We need the right wall of a weatherproof box over a mower's batteries and track motors. Datum: x forward from the box's rear face, z from its rim, y inward from the wall's outer face. A lid closes on a foam strip that needs a flat seat at z 0, from y 4 to 14. A chassis plate stands at y 18, with an M6 boss reaching out to the wall at x 27, z -27. A second M6 boss, 16 mm long, is later welded to the wall's inner face at x 198, z -48, and takes a screw from inside through the plate. The rear panel is 2 mm thick, has its own 18 mm rim, and goes down to z -185, then leans forward to x 18, z -227. A sloping floor sheet ends on the wall from x 4, z -158 to x 44, z -248. A turning shaft of 36 mm crosses at x 153, z -214. The lid ends at x 266, and the track runs 27 mm outside. Loads are light; 300 a year.

The wall carries little, so it is 2 mm DC01 sheet, which folds cleanly and takes welds and powder coat. Its top edge turns inward by 16 mm. Past the bend this gives the foam a flat seat, and it stiffens the long edge against the lid's pressure.

The folded rim starts at x 19, one millimetre clear of the rear panel's own rim. Behind the fold the wall rises to z -3, 1 mm below the underside of that rim. A plain edge at z -7, clear of the fold, would stop 5 mm below it and leave a slot 17 mm long open to rain and mud. A relief 2 mm wide, down to z -7, keeps the sheet from tearing beside the fold, and a 2 mm chamfer clears the rear panel's bend; weld and sealant then close what is left.

Most of the lower edge lies at z -185. That is 29 mm above the shaft's axis, so the shaft turns with 11 mm to spare. Behind the shaft a foot reaches down to z -272, to carry the ends of the rear panel and of the sloping floor; its front edge stays about 18 mm clear of the shaft.

One 6.6 mm hole takes the screw into the chassis boss. The outer face is otherwise plain, as the track passes close by; the welded boss, which the model still lacks, holds the wall's front from inside. Outline and hole are laser-cut, then one fold finishes it.

The model, in OpenSCAD:

```openscad
// Box side right.

$fn = 96;

CLEAR_6 = 6.6;  // clearance hole
BOX_REAR = -763;
BOX_FRONT = -472;
BOX_T = 2;
BOX_RIM = 443;
RIM_W = 18;
KINK_Z = 258;
EAR = [-745, 216];
BOX_SCREW = [-736, 416];
CORNER_R = 12;
eps = 0.01;

function arc(centre, r, from, to, steps = $fn / 4) =
    [for (i = [0:steps]) let (a = from + (to - from) * i / steps) centre + r * [cos(a), sin(a)]];

function from_rim(points) = [for (p = points) p - [BOX_REAR, BOX_RIM]];

// The section of the folded sheet: t is its thickness, r is the inside radius.
module folded(height, width, t, r) {
    centre = [r + t, -r - t];
    polygon(concat(
        [[0, -height]],
        arc(centre, r + t, 180, 90),
        [[width, 0], [width, -t]],
        arc(centre, r, 90, 180),
        [[t, -height]]
    ));
}

module face() {
    rear = BOX_REAR + BOX_T;
    rim_from = BOX_REAR + RIM_W + 1;
    rim_to = BOX_FRONT - 14;
    corners = concat(
        [[rear, KINK_Z + 0.4], [EAR[0] + BOX_T + 0.2, EAR[1]],
         [-722, 171], [-660, 171], [-640, 258], [BOX_FRONT, 258]],
        arc([BOX_FRONT - CORNER_R, BOX_RIM - 5 - CORNER_R], CORNER_R, 0, 90),
        [[rim_to, BOX_RIM - 5], [rim_to, BOX_RIM + 1], [rim_from, BOX_RIM + 1],
         [rim_from, BOX_RIM - 7], [rim_from - 2, BOX_RIM - 7],  // relief beside the fold
         [rim_from - 2, BOX_RIM - 3], [rear + 2, BOX_RIM - 3], [rear, BOX_RIM - 5]]  // close under the rear panel's rim, and clear of its bend
    );
    difference() {
        polygon(from_rim(corners));
        translate(from_rim([BOX_SCREW])[0])
            circle(d = CLEAR_6);
    }
}

// Its outer face is y = 0; the rim is folded inward. It is cut away over the sprocket shaft.
module box_side_right() {
    intersection() {
        rotate([90, 0, 90])
            linear_extrude(height = BOX_FRONT - BOX_REAR + eps)
                folded(300, RIM_W - 2, BOX_T, BOX_T);
        rotate([90, 0, 0])
            linear_extrude(height = 2 * RIM_W, center = true)
                face();
    }
}

box_side_right();
```
